A quadcopter's battery has eighteen 21700 cells, 21.2 mm across and 70 g each, standing in three columns of six at 22.6 mm pitch. One holder caps each end, so we need 40,000 a year, the same for top and bottom.

Copper strips, 12 mm wide and up to 0.46 mm thick, are welded to the cell ends along and across the rows. They must lie flat on the cells. At a cell's plus end the button stands 0.4 mm above the can's rim; an insulating ring, 11.5 mm inside and 20.2 mm outside, fills that step and keeps the strips off the can. A card sheet covers them and must not press on the welds. Thin balance leads run up between the cells and have to come out at the strips, under the card. Shrink film goes round the whole pack and must not meet a sharp edge.

At full throttle each cell pushes on its seat with 3.4 N, and the aircraft lands on this battery. If one cell overheats, the holder must not feed a fire.

Fire decides the material: PC-ABS of class V0, moulded. The cells sit in pockets of 21.4 mm, 6 mm deep, with a lead-in at the mouth. At the given pitch 1.2 mm of wall remains between neighbours, which still fills.

The cells stop on lips, 10.2 mm squares placed at the corners between them. Each overlaps a cell's rim by about 1.4 mm, or at a plus end its insulating ring by 0.9 mm, and leaves lanes of 12.4 mm in both directions for the strips. The lips are 1 mm thick, so the card rests on them and stays clear of the copper.

Holes of about 8 mm between the cells save plastic and let the balance leads through. Notches 2 mm wide in the lips lead them out to the strips.

The outside follows the cells in waves without corners, 68.6 x 136.4 mm, so the film lies smoothly round it. But it also bends over the outer edges at the mouth and at the lip end. Left square, they could cut it, so these edges of wall and lips are rounded by 0.3 mm. The wall is 0.64 mm thick at the mouth, so 0.34 mm of flat remains between the round and the lead-in. The parting line runs where that round begins, 0.3 mm below the mouth. It lies under the film and must be kept free of flash. The plan is symmetrical, and one mould without slides serves both ends.

CAD program (build123d, mm):

```python
"""Cell holder. Caps one end of all cells. They stop at z = 0 on the corners of the lips, between which the strips lie."""

from math import sqrt
from build123d import *

DOWN = (Align.CENTER, Align.CENTER, Align.MAX)
SIDES = (-1, 1)
CELL_PITCH = 22.6
COLUMNS, ROWS = 3, 6
STRIP_W = 12
WINDOW_R = 1
WRAP_T = 0.4
VALLEY_R = 16
HOLDER_H, HOLDER_BORE, HOLDER_WALL, HOLDER_LEAN, HOLDER_LEAD_IN = 6, 21.4, 1, 0.06, 0.3
LIP_T, LIP_W, LIP_DRAFT, CORE_D, VALLEY_CORE = 1, 10.2, 3, 8, (2.6, 6.6, 5)  # valley core: diameter, place outside the row, depth
BALANCE_NOTCH = 2
EDGE = 0.3  # round of the outer edges, over which the film bends
CREST_R = HOLDER_BORE / 2 + HOLDER_WALL + WRAP_T
VALLEY_OUT = sqrt((CREST_R + VALLEY_R) ** 2 - (CELL_PITCH / 2) ** 2)
CELL_XS = [(i - (COLUMNS - 1) / 2) * CELL_PITCH for i in range(COLUMNS)]
CELL_YS = [(j - (ROWS - 1) / 2) * CELL_PITCH for j in range(ROWS)]


def outline(corners):
    """A face from corners (x, y, radius)."""
    with BuildSketch(mode=Mode.PRIVATE) as sketch:
        with BuildLine():
            FilletPolyline([c[:2] for c in corners], radius=[c[2] for c in corners], close=True)
        make_face()
    face = sketch.sketch.face()
    return face if face.normal_at().Z > 0 else -face


def turned(points):
    """A section (radius, z, and a blend if it has one) to revolve about Z."""
    return Plane.XZ * outline([(*point, 0)[:3] for point in points])


def scalloped(inset):
    """The outline of the wrap, drawn in by inset: a crest on each outer cell, a valley between two."""
    ring = [(x, CELL_YS[0]) for x in CELL_XS[:-1]] + [(CELL_XS[-1], y) for y in CELL_YS[:-1]]
    ring = [Vector(x, y) for x, y in ring] + [Vector(-x, -y) for x, y in ring]
    edges, share = [], (CREST_R - inset) / (CREST_R + VALLEY_R)
    for before, cell, after in zip(ring[-1:] + ring, ring, ring[1:] + ring[:1]):
        normals = [(b - a).normalized().cross(Vector(0, 0, 1)) for a, b in ((before, cell), (cell, after))]
        centres = [(a + b) / 2 + n * VALLEY_OUT for (a, b), n in zip(((before, cell), (cell, after)), normals)]
        start, end, onward = cell + (centres[0] - cell) * share, cell + (centres[1] - cell) * share, after + (centres[1] - after) * share
        edges.append(Edge.make_three_point_arc(start, cell + (normals[0] + normals[1]).normalized() * (CREST_R - inset), end))
        edges.append(Edge.make_three_point_arc(end, centres[1] - normals[1] * (VALLEY_R + inset), onward))
    return Face(Wire(edges))


bore, (pin_d, pin_out, pin_depth) = HOLDER_BORE / 2, VALLEY_CORE
between = lambda places: [v + CELL_PITCH / 2 for v in places[:-1]]
valleys = [*((side * (CELL_XS[-1] + pin_out), y) for side in SIDES for y in between(CELL_YS)), *((x, side * (CELL_YS[-1] + pin_out)) for side in SIDES for x in between(CELL_XS))]
with BuildPart() as pocket:
    mouth = bore + HOLDER_LEAN
    revolve(turned([(0, 0), (bore, 0), (mouth, HOLDER_H - HOLDER_LEAD_IN), (mouth + HOLDER_LEAD_IN, HOLDER_H), (0, HOLDER_H)]), Axis.Z)
with BuildPart() as lip_bound:  # the lips end at its outside, which is rounded for the film
    rim = WRAP_T + 2 * HOLDER_LEAD_IN
    loft([Pos(0, 0, -LIP_T) * scalloped(rim + HOLDER_LEAN), scalloped(rim)], ruled=True)
    fillet(lip_bound.edges().group_by(Axis.Z)[0], EDGE)
with BuildPart() as lips:
    with BuildSketch():
        with GridLocations(CELL_PITCH, CELL_PITCH, COLUMNS + 1, ROWS + 1):
            RectangleRounded(LIP_W, LIP_W, WINDOW_R)
        with GridLocations(CELL_PITCH, CELL_PITCH, COLUMNS - 1, ROWS - 1):  # notches lead the balance cores out to the strips, under the end sheet
            Circle(CORE_D / 2, mode=Mode.SUBTRACT)
            Rectangle(STRIP_W, BALANCE_NOTCH, mode=Mode.SUBTRACT)
    extrude(amount=-LIP_T, taper=LIP_DRAFT)
    add(lip_bound.part, mode=Mode.INTERSECT)
with BuildPart() as holder:
    loft([scalloped(WRAP_T + HOLDER_LEAN), Pos(0, 0, HOLDER_H) * scalloped(WRAP_T)], ruled=True)
    fillet(holder.edges().group_by(Axis.Z)[0] + holder.edges().group_by(Axis.Z)[-1], EDGE)  # at the lip end and at the mouth
    with GridLocations(CELL_PITCH, CELL_PITCH, COLUMNS, ROWS):
        add(pocket.part, mode=Mode.SUBTRACT)
    add(lips.part)
    with Locations((0, 0, HOLDER_H)):
        with GridLocations(CELL_PITCH, CELL_PITCH, COLUMNS - 1, ROWS - 1):  # cored out between the cells, also for the balance leads
            Cone(CORE_D / 2 - 2 * HOLDER_LEAN, CORE_D / 2, HOLDER_H + LIP_T, align=DOWN, mode=Mode.SUBTRACT)
        with Locations(*valleys):
            Cone(pin_d / 2 - HOLDER_LEAN, pin_d / 2, pin_depth, align=DOWN, mode=Mode.SUBTRACT)

result = holder.part
```
